One of a climbing crawler's two upright side plates joins wheel, gearmotor and magnets; 200 are needed a year, half for each side. Its neighbours, in mm rearward/up from the wheel axle, are: wheel hub 0/0 (80 spigot, eight M6 on 116); gearmotor bushes, four of 16 on 100; cross bars 122/52.5 and 288/52.5, and one upright at -78/-15 (two M8 24 apart, 6 dowel between); M8 tie 56/-77; castor plate M6 at 186, 250 and 314/-42; magnet carrier under -113 (five M6 from -50 to 74); 20 mm tool pins -92/60 and -18/93 (two M4, 30 apart); spring post M8x1 -52/-85; handle M8 18/117 and 18/145; guard M6 358/18 and 378/18; hose bracket M6 71/123 and 74/138; cover posts M5 170/87 and, on top, 62/158. Magnets pull the foot down with 1.55 kN; the wheel pushes back with 1.6 kN, 87 mm outboard, and 0.45 kN sideways, 175 down.

The wheel's offset decides the thickness. About the middle of a 12 mm plate, push and side force give 1.6 × 93 + 0.45 × 175 = 228 N·m. If all of that crossed the 103 mm of plate left beside the hub bore and the upright bar's upper screw hole, the stress would be 228,000 / (103 × 12² / 6) = 92 MPa, well below the yield of 6061-T6.

Twelve millimetres also gives the hub's M6 screws 10 mm of thread to hold in, and leaves 3 mm on each side of the M6 holes tapped up into the foot.

The outline is laser-cut, with windows where no neighbour bears. The hub seat is then bored, and the other holes are cut in a jig that locates in it, so that they all refer to the axle.

Every hole across the plate goes right through, and the hub seat has a 0.8 mm lead-in on both faces. The reamed seats have 0.5 mm on both. One plate therefore serves left and right. Bars, tie, castor plate, handle and bracket get clearance holes, since they are thick enough to hold the threads.

The part in FreeCAD (millimetres):

```python
"""Frame plate.

It is drawn with x rearward, y up and z through its thickness; the origin lies 175 under the wheel axle.
Where a comment says y, z, these are the crawler's: rearward and up.
"""

import math
import FreeCAD as App
import Part
from FreeCAD import Vector


def sin(degrees):
    return math.sin(math.radians(degrees))


def cos(degrees):
    return math.cos(math.radians(degrees))


SIDES = (1, -1)  # the two signs of a pair
PITCH = {3: 0.5, 4: 0.7, 5: 0.8, 6: 1, 8: 1.25, 12: 1.75}  # ISO coarse threads
CLEAR = {3: 3.4, 4: 4.5, 5: 5.5, 6: 6.6, 8: 9, 12: 13}  # ISO 273 clearance holes
LEAD_IN = 0.5


def holes(kind, d, depth, points, way=(0, 0, -1), blind=False, pitch=None, sunk=0):
    """Like holes: "drill", "ream" or "tap", from each point along way; sunk says how many of their ends have a lead-in."""
    return dict(kind=kind, d=d, depth=depth, points=[Vector(*p) for p in points], way=Vector(*way), blind=blind, pitch=pitch or PITCH.get(d), sunk=sunk)


def through(kind, d, thickness, points, pitch=None):
    """Like holes through a plate that lies on z = 0; a reamed one has a lead-in at both faces."""
    return holes(kind, d, thickness, [(x, y, thickness) for x, y in points], pitch=pitch, sunk=2 * (kind == "ream"))


def lead_ins(group):
    """The middle of each countersunk end, and the way into it."""
    way = group["way"]
    return [end for p in group["points"] for end in [(p, way), (p + way * group["depth"], way * -1)][:group["sunk"]]]


def drill(shape, groups):
    """Cuts hole groups out of a shape; a blind thread has three pitches of core hole under it."""
    for group in groups:
        d, depth, way, pitch = group["d"], group["depth"], group["way"], group["pitch"]
        for point in group["points"]:
            shape = shape.cut(Part.makeCylinder(d / 2, depth, point, way))
            if group["kind"] == "tap" and group["blind"]:
                shape = shape.cut(Part.makeCylinder((d - pitch) / 2, depth + 3 * pitch, point, way))
        for point, inward in lead_ins(group):
            shape = shape.cut(Part.makeCone(d / 2 + LEAD_IN, d / 2, LEAD_IN, point, inward))
    return shape


def ring(pcd, count, start=0, centre=(0, 0)):
    return [(centre[0] + pcd / 2 * cos(start + 360 * k / count), centre[1] + pcd / 2 * sin(start + 360 * k / count)) for k in range(count)]


def outline(corners):
    """A polygon of (x, y, radius) corners."""
    arcs = []
    for i, (x, y, radius) in enumerate(corners):
        corner = Vector(x, y, 0)
        before = (Vector(*corners[i - 1][:2], 0) - corner).normalize()
        after = (Vector(*corners[(i + 1) % len(corners)][:2], 0) - corner).normalize()
        half = before.getAngle(after) / 2
        reach = radius / math.tan(half)
        middle = corner + (before + after).normalize() * (radius / math.sin(half) - radius)
        arcs.append((corner + before * reach, middle, corner + after * reach))
    edges = []
    for last, arc in zip(arcs[-1:] + arcs[:-1], arcs):
        edges.append(Part.LineSegment(last[2], arc[0]).toShape())
        edges.append(Part.Arc(*arc).toShape())
    return Part.Face(Part.Wire(edges))


WHEEL_D = 350
AXLE = (0, WHEEL_D / 2)  # y, z
PIVOT = (-92, 235)
BRACKET_AT, BRACKET_LEAN = (84, 399), 10
BRACKET = App.Placement(
    Vector(0, *BRACKET_AT),
    App.Rotation(Vector(-1, 0, 0), Vector(0, sin(BRACKET_LEAN), cos(BRACKET_LEAN)), Vector(0, cos(BRACKET_LEAN), -sin(BRACKET_LEAN)), "ZXY"),
)  # z along the coupling toward the tail, y up the bracket


def seen(plane, y, z):
    """A point of a tilted plane as (y, z) of the robot."""
    point = plane.multVec(Vector(0, y, z))
    return point.y, point.z


FRAME_T = 12
FRAME_FOOT, FRAME_TOP, FRAME_SHOULDER, CASTOR_H = 62, 338, 333, 128
FRAME_OUTLINE = [(-68, FRAME_FOOT, 3), (88, FRAME_FOOT, 3), (88, 150, 20), (156, 150, 15), (172, CASTOR_H - 8, 10), (326, CASTOR_H - 4, 6), (326, 181, 8), (388, 181, 5), (388, 205, 5),
                 (326, 205, 8), (326, 246, 8), (194, 246, 12), (180, 274, 10), (160, 274, 10), (146, 246, 12), (84, 246, 12), (84, FRAME_SHOULDER, 8), (46, FRAME_SHOULDER, 3), (41, FRAME_TOP, 3),
                 (-30, FRAME_TOP, 10), (-112, 266, 10), (-112, 205, 20), (-96, 150, 20)]
FRAME_WINDOWS = [[(88, 168, 8), (172, 168, 8), (192, 148, 8), (308, 148, 8), (308, 206, 8), (256, 206, 8), (244, 230, 8), (166, 230, 8), (154, 206, 8), (88, 206, 8)],
                 [(-90, 266, 6), (-60, 240, 6), (-42, 246, 6), (-42, 288, 6), (0, 298, 6), (0, 324, 6), (-24, 324, 6)], [(36, 248, 6), (70, 248, 6), (70, 284, 6), (36, 306, 6)],
                 [(-38, 88, 6), (42, 88, 6), (42, 106, 6), (-38, 106, 6)]]
REDUCER_PILOT, HUB_LEAD_IN, REDUCER_PCD, HUB_PCD = 80, 0.8, 100, 116  # the lead-in is wider than the hub's O-ring, and on both faces: the plate serves either side
TORQUE_PINS, TORQUE_SEAT = ring(REDUCER_PCD, 4, 45), 15.8
BAR_PITCH = 24
DOWEL_D = 6
CASE_BAR_Z, CASE_BAR_Y, JACK_BAR_AT = 227.5, (122, 288), (-78, 160)
BARS = [(*JACK_BAR_AT, 90), *[(y, CASE_BAR_Z, 0) for y in CASE_BAR_Y]]  # y, z, turn
BAR_SCREWS = [(y + s * BAR_PITCH / 2 * cos(turn), z + s * BAR_PITCH / 2 * sin(turn)) for y, z, turn in BARS for s in SIDES]
TIE_AT = (56, 98)
CASTOR_PLATE_T = 10
CASTOR_PLATE_SCREWS = [(y, CASTOR_H + CASTOR_PLATE_T / 2) for y in (186, 250, 314)]
FLOAT_PIN_SEAT = 20
FLOAT_PIN_PCD = 30
STOP_AT = (-18, 268)
FLOAT_PINS = [PIVOT, STOP_AT]  # two like pins a side: the tool swings on one, and the other ends the swing
FRAME_SPRING_AT = (-52, 90)
POST_PITCH = 1
HANDLE_Y = 18
FOOT_SCREW_Z = (292, 320)
GUARD_REAR_Y, TAB_SCREW_Z = 368, 193
TAB_SCREWS = [(GUARD_REAR_Y + s * 10, TAB_SCREW_Z) for s in SIDES]
REAR_COVER_SCREW_Z = 262
REAR_SIDE_POST, REAR_TOP_POST = (170, REAR_COVER_SCREW_Z), (62, FRAME_SHOULDER)  # both lie clear of the tyre
CARRIER_SCREW_Y = range(-50, 75, 31)
BRACKET_T, BRACKET_SCREW_Y = 10, (-102, -86)  # on BRACKET
BRACKET_SCREWS = [seen(BRACKET, y, BRACKET_T / 2) for y in BRACKET_SCREW_Y]
FRAME_HOLES = [
    through("tap", 6, FRAME_T, ring(HUB_PCD, 8, 22.5, AXLE) + TAB_SCREWS),
    through("drill", TORQUE_SEAT, FRAME_T, [(AXLE[0] + y, AXLE[1] + z) for y, z in TORQUE_PINS]),
    through("drill", CLEAR[6], FRAME_T, CASTOR_PLATE_SCREWS + BRACKET_SCREWS),
    through("drill", CLEAR[8], FRAME_T, [*BAR_SCREWS, TIE_AT, *[(HANDLE_Y, z) for z in FOOT_SCREW_Z]]),
    through("ream", DOWEL_D, FRAME_T, [bar[:2] for bar in BARS]),
    through("ream", FLOAT_PIN_SEAT, FRAME_T, FLOAT_PINS),
    through("tap", 4, FRAME_T, [p for pin in FLOAT_PINS for p in ring(FLOAT_PIN_PCD, 2, 90, pin)]),
    through("tap", 8, FRAME_T, [FRAME_SPRING_AT], pitch=POST_PITCH),
    through("tap", 5, FRAME_T, [REAR_SIDE_POST]),
    holes("tap", 5, 10, [(*REAR_TOP_POST, FRAME_T / 2)], (0, -1, 0), blind=True),
    holes("tap", 6, 17, [(y, FRAME_FOOT, FRAME_T / 2) for y in CARRIER_SCREW_Y], (0, 1, 0), blind=True),
]

plate = outline(FRAME_OUTLINE).extrude(Vector(0, 0, FRAME_T))
for window in FRAME_WINDOWS:
    plate = plate.cut(outline(window).extrude(Vector(0, 0, FRAME_T)))
plate = plate.cut(Part.makeCylinder(REDUCER_PILOT / 2, FRAME_T, Vector(*AXLE, 0)))  # H7, for the hub
pilot_edges = [e for e in plate.Edges if isinstance(e.Curve, Part.Circle) and abs(e.Curve.Radius - REDUCER_PILOT / 2) < 1e-6]
plate = plate.makeChamfer(HUB_LEAD_IN, pilot_edges)
plate = drill(plate, FRAME_HOLES)

result = plate
Part.show(result)
```
